- Carries a cluster gear between two needle bearings in an actuator's gearbox.
- Datum: z = 0 at the lower bearing's outer end.
- Needle bearings for a 6 mm journal, without inner rings: z 0 to 8.0 and 32.1 to 40.1. Their holes run on, from -1.8 to 41.1.
- Lower shim's top at z = 8.7; upper shim's underside at 31.4. End float: 0.5 mm.
- Cluster gear: 6.00 mm bore, z 14.9 to 30.9; it must not slip down.
- A neighbouring gear turns past at z 8.7 to 14.2 and leaves 7.1 mm of radius about this axis.
- Loads at overload: 202 N at z 17.9 and 525 N at z 26.4, taken as acting the same way.
- About 400 rpm, in grease; 20,000 a year.

The needles run directly on this shaft, so it must be hard and ground: 100Cr6, with 5.99 mm journals.

The gear sits 6.2 mm above the lower shim. A 9 mm collar fills that distance, holds the gear up and runs on the shim. It stays 2.6 mm clear of the gear that turns past it. Cold heading upsets the collar from wire, where turning would cut the whole length down from 9 mm bar.

Above the collar the seat is 6.02 mm, a 0.02 mm press in the gear's bore. It stops 0.5 mm short of the gear's end, where the journal size begins again. With both loads added, the moment under the larger one is about 4.4 N m, or 205 MPa in the seat, which suits hardened steel. The length of 40.1 mm fills both bearings, and the ends have 0.5 mm chamfers to enter the needles.

CAD program (FreeCAD, mm):

```python
"""Second shaft."""

import FreeCAD as App
import Part
from FreeCAD import Vector


BUSH_D = 6
BUSH_L = 8
BUSH_SUNK = 0.2
SHIM_T = 0.5
END_FLOAT = 0.5
BUSH_SEAT, LOW_BUSH_TOP = BUSH_L + BUSH_SUNK, 52.5
LOW_BUSH_Z = LOW_BUSH_TOP - BUSH_SEAT
WHEEL_1_Z = LOW_BUSH_TOP + SHIM_T
WHEEL_2_Z = 59.2
SECOND_L = 16
SECOND_BUSH_Z = WHEEL_2_Z + SECOND_L + END_FLOAT + SHIM_T
JOURNAL_D, SEAT_D, SHAFT_COLLAR_D = BUSH_D - 0.01, BUSH_D + 0.02, 9


def edges_at(part, z):
    return [e for e in part.Edges if abs(e.BoundBox.ZMin - z) < 0.01 and abs(e.BoundBox.ZMax - z) < 0.01]


def shaft_steps():
    """Diameter and upper end of each step of a gear shaft, from its lower end."""
    steps = [(JOURNAL_D, WHEEL_1_Z), (SHAFT_COLLAR_D, WHEEL_2_Z), (SEAT_D, WHEEL_2_Z + SECOND_L - 0.5), (JOURNAL_D, SECOND_BUSH_Z + BUSH_SEAT)]
    return [(d, z - LOW_BUSH_Z) for d, z in steps]


steps = shaft_steps()

posts = []
for (d, top), bottom in zip(steps, [0] + [z for _, z in steps]):
    posts.append(Part.makeCylinder(d / 2, top - bottom, Vector(0, 0, bottom)))
shaft = posts[0].multiFuse(posts[1:]).removeSplitter()
shaft = shaft.makeChamfer(0.5, edges_at(shaft, 0) + edges_at(shaft, steps[-1][1]))

result = shaft
Part.show(result)
```
